Two equal halves, drawn together by an M5 screw, form the axle on which a drone's landing leg swings through 58 degrees; with two legs a frame, 800 halves are needed a year. The axle spans 73 mm between two side plates, the leg's hub is 30 mm wide with a 10 mm bore and sits midway, and a block against the inner face of the front plate offers a 12 mm bore, 11 mm deep. A hard landing loads the axle across with 1.85 kN, centred 19 mm from the front plate.

Each half is a stepped sleeve, 36.5 mm long, that reaches from its side plate to the middle. Tightening the M5 screw clamps plates and sleeves into one stiff axle while the leg stays free, because the shoulder ends 21.4 mm from the plate and leaves 0.1 mm at each side of the hub.

The thick part is 11.95 mm across and fits the block's bore; the journal is 9.95 mm and fits the hub's. The bore is 5.1 mm for the screw.

Bending at the shoulder picks the metal. Between the block's middle and the rear plate, 1.85 kN gives about 24 N m there, on a section of 90 mm³: some 260 MPa. That is almost the yield of 6061 but only about half that of 7075-T6. The halves are turned from bar, with a 0.3 mm lead-in on the journal's end.

CAD program (build123d, mm):

```python
"""Pivot bush. Two of them, drawn together by the pivot screw, are the leg's axle; the front one stands in the bearing block."""

from build123d import *

BUSH_LEAD_IN = 0.3
RUNNING_PLAY = 0.05
CHEEK_Y = 36.5
HOLDER_D = 30
AXLE_D, AXLE_FLANGE_D, AXLE_PLAY = 10, 12, 0.1


def bush_profile(bore, flange_d, flange_l, diameter, length, lead_in):
    return [(bore / 2, 0), (flange_d / 2, 0), (flange_d / 2, flange_l), (diameter / 2, flange_l), (diameter / 2, length - lead_in), (diameter / 2 - lead_in, length), (bore / 2, length)]


PIVOT_BUSH = (5.1, AXLE_FLANGE_D - RUNNING_PLAY, CHEEK_Y - HOLDER_D / 2 - AXLE_PLAY, AXLE_D - RUNNING_PLAY, CHEEK_Y, BUSH_LEAD_IN)
profile = bush_profile(*PIVOT_BUSH)

with BuildPart(mode=Mode.PRIVATE) as part:
    with BuildSketch(Plane.XZ):
        Polygon(*profile, align=None)
    revolve(axis=Axis.Z)

result = part.part
```
